Each side of the drone carries two battery packs, stacked flat. One pack measures 200 x 90 x 65 mm and weighs 2.5 kg. We need the platform under them, 120 a year.

From the platform's centre, with y along the packs: six posts with M3 threads stand at x = ±20 and y = -86, 0 and 86, and lift it 20 mm off the hub. The packs rest on two rubber strips, 10 x 180 x 1 mm, stuck on at x = ±33. Nothing hard may touch the packs between the strips. Straps of 16 mm webbing, 1 mm thick, hold them down and must be quick to undo. A hard landing is 3 g. Mass matters, and the shop cannot cut carbon fibre.

Landing at 3 g, two packs press with 5 kg x 9.81 x 3 = 147 N, spread along two strips and carried by six posts. A 3 mm sheet of phenolic laminate is enough for that, and it can be routed flat.

The deck is 102 x 194 mm with 8 mm corners, a little wider than a pack. The strips are only 1 mm high, so the six screw holes are countersunk to 6.8 mm and the heads lie flush.

Straps pass through 5 mm wide slots at x = ±41, just inside the pack's edge. The strips lift the pack 1 mm, which lets the webbing out from under it. These slots are 20 mm long near the ends and 30 mm nearer the middle. Six larger cut-outs save mass and leave the bands under the strips whole.

The model, in CadQuery:

```python
"""Battery deck."""

import cadquery as cq

CORNERS = ((1, 1), (-1, 1), (-1, -1), (1, -1))
CLEAR = {2: 2.4, 3: 3.4, 4: 4.5, 5: 5.5, 6: 6.6}
PLATE_T = 3
DECK_SIZE = (102, 194)
DECK_POSTS = [(x, y) for x in (-20, 20) for y in (-86, 0, 86)]
DECK_SLOTS = ((0, 70, 48, 12), (19, 25, 16, 32), (41, 25, 5, 30), (41, 69, 5, 20))
DECK_COUNTERSINK = 6.8


def four(x, y):
    return [(sx * x, sy * y) for sx, sy in CORNERS]


p = cq.Workplane("XY").rect(*DECK_SIZE).extrude(PLATE_T).edges("|Z").fillet(8)
for x, y, w, h in DECK_SLOTS:
    slots = (
        cq.Workplane("XY")
        .pushPoints(sorted(set(four(x, y))))
        .rect(w, h)
        .extrude(PLATE_T)
        .edges("|Z")
        .fillet(2)
    )
    p = p.cut(slots)

result = (
    p.faces(">Z")
    .workplane(origin=(0, 0, PLATE_T))
    .pushPoints(DECK_POSTS)
    .cskHole(CLEAR[3], DECK_COUNTERSINK, 90)
)
```
